A small gearmotor raises a folding stop through a link. The missing piece is the arm on the motor's shaft.

Take the shaft's axis as datum. The shaft is 12 mm in diameter, reaches 19 mm into the arm, and has a flat 5 mm from its axis. The link's pin is a shoulder screw with an M6 thread 11 long. It must turn on a circle of 30 mm radius, equal to the lever on the stop, so that both move through the same 90°. The link is most aslant with the stop up, when it stands at 39° to the arm. The motor gives 4 N m, 7 N m at peak, and is braked at both ends of its stroke. The arm must come off the shaft for service, with access from one side only. Sheltered place, some damp. Four per vehicle, 80 a year.

At 7 N m the pin sees at most 7 / (0.03 × sin 39°) = 371 N, with the stop up, so the shaft's grip decides the shape, not bending. I cut the arm from 20 mm S355 plate, which covers the whole 19 mm of shaft and gives the pin's M6 thread ample depth.

Round the shaft the outline widens to a hub of 14 mm radius. That leaves 8 mm of wall for an M6 set screw, placed at half thickness, which bears on the shaft's flat. It enters square to the arm, so a key reaches it from the side. Round the pin a 10 mm radius is enough.

The profile is laser-cut; the 12 mm bore is then reamed, because a loose bore would rock at every reversal. Zinc plating keeps off rust.

CAD program (OpenSCAD, mm):

```openscad
// Stop crank.

$fn = 96;

LUG_T = 20;
STOP_CRANK = 30;
eps = 0.01;

// Two circles on the x axis, with the tangents that join them.
module two_eyes(r0, r1, distance) {
    hull() {
        circle(r0);
        translate([distance, 0]) circle(r1);
    }
}

module stop_crank() {
    difference() {
        linear_extrude(LUG_T) difference() {
            union() {
                two_eyes(10, 10, STOP_CRANK);
                circle(14);
            }
            circle(d = 12);
            translate([STOP_CRANK, 0]) circle(d = 6);
        }
        // set screw, on the shaft's flat
        translate([0, 14 + eps, LUG_T / 2])
            rotate([90, 0, 0])
                cylinder(d = 6, h = 14 + eps);
    }
}

stop_crank();
```
